Speed is the main demand on this gear: about 5,500 rpm on a fixed 1.5 mm steel pin, as the first step down from a servo's motor, in grease and close to the user's ears. With the deck as datum, the pin's boss ends at 3.9 mm and the cover lies at 10.3 mm; a 9-tooth brass pinion of module 0.3 drives the gear at 4.92 mm centres between 4.05 and 6.05 mm, and it drives a 34-tooth PPS wheel of module 0.3 at 6.75 mm centres, from 7.85 to 10.05 mm. At stall the 25° teeth carry 5.5 N and 10.5 N. The volume is 100,000 a year.

Acetal runs quietly and with low friction on steel and brass, and here the loads are small enough for it. The 11-tooth pinion is the limit: 10.5 / (2.2 × 0.3) = 16 MPa, or an estimated 60 at the root, against about 65. It gets there only with thicker teeth, taken from the stronger PPS wheel, and little is left in hand.

The 24-tooth wheel is 7.7 mm across with a 1.5 mm face. A plain column joins it to the pinion, which stands high enough to meet the next wheel.

With teeth of module 0.3, a bore slightly off centre costs tooth overlap and makes noise. So the wheel's teeth and the cored bore lie in the same half of the mould, and the drilled bore is held within a 0.04 mm zone. Play on the pin is 0.05 mm.

The model, in CadQuery:

```python
"""First gear, on its own axis. Heights run from the back of the servo's case, so the deck, the brief's datum, lies at z = 20.8 (DECK_TOP)."""

import cadquery as cq
from math import acos, atan, cos, degrees, hypot, pi, radians, sin, tan

DEPTH = 34
DRAFT = 1
RECESS_DEPTH = 1.8
DRILLED_PLAY = 0.05
END_PLAY = 0.1  # at each end of a gear
WALL_GAP, WHEEL_GAP = END_PLAY + 0.15, 2 * END_PLAY + 0.15  # a wheel's face to the case, and to the next wheel


class Mesh:
    def __init__(self, module, pinion, wheel, shift, stout, addendum, base, face, backlash=0.04):
        self.module = module
        self.pinion = pinion
        self.wheel = wheel
        self.shift = shift  # the pinion's, in modules; the wheel has as much the other way
        self.stout = stout  # likewise, extra tooth thickness
        self.addendum = addendum  # the pinion's; the wheel's is one module
        self.base = base  # height of the wheel's underside
        self.face = face
        self.backlash = backlash

    @property
    def pinion_d(self):
        return self.module * (self.pinion + 2 * (self.addendum + self.shift))

    @property
    def top(self):
        return self.base + self.face


def toward(point, radius, angle):
    return point[0] + radius * cos(radians(angle)), point[1] + radius * sin(radians(angle))


DECK_TOP = 20.8
HORN_FLOOR = DEPTH - RECESS_DEPTH - 1.1
GEAR_TOP = HORN_FLOOR - WALL_GAP
MESH_4 = Mesh(0.5, 9, 34, 0.4, 0.1, 0.95, DECK_TOP + WALL_GAP, 3.7)
UPPER_BASE = MESH_4.top + WHEEL_GAP  # underside of this gear's wheel
MESH_3 = Mesh(0.4, 9, 28, 0.25, 0, 0.95, UPPER_BASE, 3.2, backlash=0.08)
MESH_2 = Mesh(0.3, 11, 34, 0.2, 0.15, 1, MESH_3.top + WHEEL_GAP, GEAR_TOP - MESH_3.top - WHEEL_GAP)
MESH_1 = Mesh(0.3, 9, 24, 0.2, 0.07, 1, UPPER_BASE, 1.5, backlash=0.07)
PRESSURE_ANGLE, TIP_CLEARANCE = 25, 0.1
FLANK_DEPTH = 0.7  # modules under the pitch line, where the root's round begins

PIN_D = 1.5
PIN_SEAT = 24.7  # the face of its boss, which its gear runs on
BOSS_D = 3.6
BORE = PIN_D + DRILLED_PLAY
HUB_BASE = PIN_SEAT + END_PLAY
HUB_TOP = HORN_FLOOR - END_PLAY


def level(z):
    return cq.Workplane("XY", origin=(0, 0, z))


def gear_outline(z, module, count, shift, stout, addendum, mate_addendum, backlash):
    """Involute teeth, each flank two arcs, with one round from flank to flank; the first tooth points along x."""
    alpha, pitch, step = radians(PRESSURE_ANGLE), module * count / 2, 360 / count
    base, tip = pitch * cos(alpha), pitch + module * (addendum + shift)
    thickness = module * (pi / 2 + 2 * shift * tan(alpha) + stout) - backlash / 2
    half_at_base = thickness / (2 * pitch) + tan(alpha) - alpha
    foot_roll, tip_roll = (tan(acos(base / radius)) for radius in (max(base, pitch - module * (FLANK_DEPTH - shift)), tip))
    to_gap = foot_roll + pi / count - half_at_base
    root = min(base * (1 / cos(to_gap) - tan(to_gap) + foot_roll), pitch - module * (mate_addendum - shift) - TIP_CLEARANCE)

    def flank(middle, side):
        rolls = [foot_roll + (tip_roll - foot_roll) * share for share in (0, 0.3, 0.55, 0.8, 1)]
        return [toward((0, 0), base * hypot(1, roll), middle + side * degrees(half_at_base - roll + atan(roll))) for roll in rolls]

    outline = level(z).moveTo(*flank(0, -1)[0])
    for middle in (k * step for k in range(count)):
        points = [*flank(middle, -1), toward((0, 0), tip, middle), *reversed(flank(middle, 1)), toward((0, 0), root, middle + step / 2), flank(middle + step, -1)[0]]
        for through, end in zip(points[1::2], points[2::2]):
            outline = outline.threePointArc(through, end)
    return outline.close()


def pinion_outline(z, mesh):
    return gear_outline(z, mesh.module, mesh.pinion, mesh.shift, mesh.stout, mesh.addendum, 1, mesh.backlash)


def wheel_outline(mesh):
    return gear_outline(mesh.base, mesh.module, mesh.wheel, -mesh.shift, -mesh.stout, 1, mesh.addendum, mesh.backlash)


wheel = wheel_outline(MESH_1).extrude(MESH_1.face)
boss = level(HUB_BASE).circle(BOSS_D / 2).extrude(MESH_1.base - HUB_BASE)

neck_r = (MESH_2.pinion_d + 0.1) / 2
neck_foot_r = neck_r + (MESH_3.top - MESH_1.top) * tan(radians(DRAFT))
neck = (
    cq.Workplane("XZ")
    .polyline([(0, MESH_1.top), (neck_foot_r, MESH_1.top), (neck_r, MESH_3.top), (0, MESH_3.top)])
    .close()
    .revolve(360, (0, 0), (0, 1))
)

pinion = pinion_outline(MESH_3.top, MESH_2).extrude(MESH_2.top - MESH_3.top)
collar = level(MESH_2.top).circle((PIN_D + 1) / 2).extrude(HUB_TOP - MESH_2.top)

gear = wheel.union(boss).union(neck).union(pinion).union(collar)

# bore, with a lead-in at the foot
gear = gear.faces("<Z").workplane(origin=(0, 0, HUB_BASE)).hole(BORE)
gear = gear.faces("<Z").edges(cq.selectors.RadiusNthSelector(0)).chamfer(0.15)

result = gear
```
